This part pushes a disc magazine 20 mm out of a car CD changer. Datum: x = 0 on its guide screws, y = 0 at the latched magazine's push face (rear positive), z = 0 on top of a 1 mm steel plate. Sizes in mm.

- Guide screws at y = -48.5 and -28.5: shoulders 3 across and 2.8 high, heads 6 across.
- Travel: 20 forward, where it must stop, and 1.6 back.
- Magazine: pushed through a window in the plate, x -12.8 to -4.2. Its push face lies at z -4.0 to -2.3.
- Spring: pulls forward along x = -8.5, z = 1.7, with 13.4 N when latched and 8.4 N when out. It stays loaded for years.
- Damper gear: 34 teeth, module 0.5, axis at x = 13.7, y = -21.5, teeth at z 4.2 to 6.4. It resists with 3.5 N.
- A rack crosses above z = 3.5, between y = -70.5 and -60.7.
- -30 to 80 °C; 100,000 a year.

The spring pulls about 4.8 mm above the magazine's push face, so it bends the slider with 13.4 x 4.8 = 64 N mm for as long as the magazine is in. Creep would let the pusher ride up off the magazine. So it is moulded in glass-filled PBT, and two ribs, 3.6 mm high, stiffen the 2.6 mm plate.

The ribs run either side of the screw heads with 0.2 mm to spare. They begin at y = -38.5, so at full travel they end at -58.5, clear of the crossing rack; only the thin plate goes under it.

One 3.2 mm slot takes both screws, and its rear end is the 20 mm stop. The pusher, 8 mm wide and 2 mm thick, hangs from a cross bar through the plate's window. The spring's post stands in line with it, so the pull doesn't twist the slider sideways. Along the right edge, 17 teeth, 6.2 mm tall, keep the damper in mesh over the whole travel.

CAD program (FreeCAD, mm):

```python
"""Eject slider. The spring pulls in line with the pusher; the teeth turn the rotary damper, which brakes on the way out only."""

import math

import FreeCAD as App
import Part
from FreeCAD import Vector

DRAFT = 1
PLATE_TOP = 65.5
HOME = (69.5, 80)
SHELL_BACK = 65
MODULE = 0.5
BACKLASH = 0.1
TOOTH = math.pi * MODULE
AXLE_HOLE = 3.2
HEAD_D = 6
EJECT_X, EJECT_HALF, EJECT_SCREWS_Y, EJECT_TRAVEL, EJECT_ARM, OVERPUSH = 77, 5.2, (95, 115), 20, -8.5, 1
EJECT_HOOK = -3.3
BRAKE_TEETH = 34
BRAKE_AT = (EJECT_X + EJECT_HALF + MODULE * BRAKE_TEETH / 2, 122)
NOTCH = 1.5
CATCH_Z = 61.8


def pad(z, u, v, height, taper=0):
    """A rectangle extruded from height z; a negative height goes below it."""
    a, b, h = abs(u[1] - u[0]) / 2, abs(v[1] - v[0]) / 2, abs(height)
    inset = h * math.tan(math.radians(taper))
    # a wedge narrows along its y axis, which is then turned up or down
    wedge = Part.makeWedge(-a, 0, -b, -b + inset, -a + inset, a, h, b, b - inset, a - inset)
    wedge.rotate(Vector(0, 0, 0), Vector(1, 0, 0), 90 if height > 0 else -90)
    wedge.translate(Vector(sum(u) / 2, sum(v) / 2, z))
    return wedge


def prism(points, height):
    """A closed outline of (x, y) corners, extruded up from z = 0."""
    corners = [Vector(x, y, 0) for x, y in points]
    return Part.Face(Part.makePolygon(corners + corners[:1])).extrude(Vector(0, 0, height))


def rack_edge(x, first, last, y, way, m=MODULE):
    """Corners of the rack teeth first to last; tooth 0 stands at x on the pitch line y, and points along way."""
    half, slope = (math.pi * m / 2 - BACKLASH) / 2, math.tan(math.radians(20))
    shape = ((-1, -1.25), (-1, 1), (1, 1), (1, -1.25))
    return [(x + k * math.pi * m + side * (half - h * m * slope), y + way * h * m) for k in range(first, last + 1) for side, h in shape]


PUSH_Y = HOME[1] + SHELL_BACK - NOTCH
SLIDE_Z = PLATE_TOP + 0.05

first, last = (y - PUSH_Y for y in EJECT_SCREWS_Y)
teeth = [(x, y) for y, x in rack_edge(BRAKE_AT[1] - PUSH_Y + TOOTH / 2, -3, 13, EJECT_HALF, 1)]
root, rib, arm = teeth[0][0], HEAD_D / 2 + 0.2, (EJECT_ARM - 4, EJECT_ARM + 4)
slot = (first - OVERPUSH - 0.5, last + EJECT_TRAVEL - 0.1)

plate = prism(
    [(-EJECT_HALF, first - 6), (root, first - 6), (root, 4.5), (arm[0], 4.5), (arm[0], 0), (-EJECT_HALF, 0)],
    2.6,
)
r = AXLE_HOLE / 2
slot_wire = Part.Wire([
    Part.LineSegment(Vector(r, slot[0], -1), Vector(r, slot[1], -1)).toShape(),
    Part.Arc(Vector(r, slot[1], -1), Vector(0, slot[1] + r, -1), Vector(-r, slot[1], -1)).toShape(),
    Part.LineSegment(Vector(-r, slot[1], -1), Vector(-r, slot[0], -1)).toShape(),
    Part.Arc(Vector(-r, slot[0], -1), Vector(0, slot[0] - r, -1), Vector(r, slot[0], -1)).toShape(),
])
slider = plate.cut(Part.Face(slot_wire).extrude(Vector(0, 0, 5)))

for x in ((-EJECT_HALF, -rib), (rib, root)):  # ribs, so that the spring can't bow the pusher up off the magazine
    slider = slider.fuse(pad(2.6, x, (last - 10, 4.5), 3.6, taper=DRAFT))
slider = slider.fuse(pad(2.6, (arm[0], root), (2.7, 4.5), 3.6, taper=DRAFT))

rack = prism([*teeth, (root - 0.5, teeth[-1][1]), (root - 0.5, teeth[0][1])], 6.2)
post = Part.makeCone(
    2.2 / 2,
    2.2 / 2 - 4 * math.tan(math.radians(DRAFT)),
    4,
    Vector(EJECT_ARM, EJECT_HOOK + 1.1, 1.2),
)
slider = (
    slider.fuse(rack)
    .fuse(pad(0, arm, (0, 2), CATCH_Z - 0.3 - SLIDE_Z, taper=DRAFT * 0.6))
    .fuse(pad(0, arm, (EJECT_HOOK, 0), 1.2))
    .fuse(post)
)

result = slider.removeSplitter()
Part.show(result)
```
